A quarter-turn latch holds a 7 mm thick door shut against a seal, and this shaft joins its knob to the cross pin that locks it. From the door's inner face, the shaft passes a 5 mm bore in the door; behind, a fixed plate with a 9 mm hole has its locking face 4 mm back, on which a 3 × 16 mm pin must bear, and a wall stands 9 mm back. In front, the knob starts 7.05 out, has room for the shaft to 15.5, and is held by a 2 mm pin at 10.25. The shaft must stay in the door when the latch is open. It carries 55 N of pull and 1 N m from a heavy hand, among drips of stain and weak acid; the yearly need is 80.

Pull, torque and corrosive drips call for stainless steel, and 303 turns cleanly. The shaft is 4.95 mm through the door's 5 mm bore, 23.4 long overall.

Its inner end grows to 7 mm. That leaves 2 mm of metal on each side of the cross pin's hole, where the thin diameter would leave 1. It still clears the 9 mm hole by 1 mm all round. The step lies 0.2 mm behind the door, so the shaft can't pull out when the latch is open.

The cross hole sits 5.5 mm behind the door's face, which puts the 3 mm pin's edge exactly on the locking face. It is 2.98 mm, so it grips the pin. The weakest section is at the 2 mm knob pin: 1 N m gives 1000 / 15.6 = 64 MPa there. Both holes are drilled in one jig and lie parallel.

The part in FreeCAD (millimetres):

```python
"""Latch stem. z = 0 is the wall behind the fixed plate, the door's inner face is at z = 9, and +z points out to the knob."""

import FreeCAD as App
import Part
from FreeCAD import Vector

DOOR_Z = 9
DOOR_T = 7
KEEPER_ROOM = 5
STEM_D = 4.95
STEM_NOSE_D = 7
STEM_Z0 = 0.6
STEM_Z1 = 24
CROSS_PIN_Z = KEEPER_ROOM - 1.5
KNOB_Z = DOOR_Z + DOOR_T + 0.05
KNOB_PIN = 3.2
KNOB_PIN_D = 2
PIN_SEAT = 2.98
FRONT = Vector(1, 0, 0)


def half_section(points):
    """(radius, height) corners of a round piece, ready to revolve about Z."""
    corners = [Vector(r, 0, z) for r, z in points]
    return Part.Face(Part.makePolygon(corners + corners[:1]))


STEM = [(0, STEM_Z0), (STEM_NOSE_D / 2 - 0.5, STEM_Z0), (STEM_NOSE_D / 2, STEM_Z0 + 0.5), (STEM_NOSE_D / 2, DOOR_Z - 0.2), (STEM_D / 2, DOOR_Z - 0.2),
        (STEM_D / 2, STEM_Z1 - 0.5), (STEM_D / 2 - 0.5, STEM_Z1), (0, STEM_Z1)]

stem = half_section(STEM).revolve(Vector(0, 0, 0), Vector(0, 0, 1), 360)
stem = stem.cut(Part.makeCylinder(PIN_SEAT / 2, 10, Vector(-5, 0, CROSS_PIN_Z), FRONT))
stem = stem.cut(Part.makeCylinder(KNOB_PIN_D / 2, 10, Vector(-5, 0, KNOB_Z + KNOB_PIN), FRONT))

result = stem
Part.show(result)
```
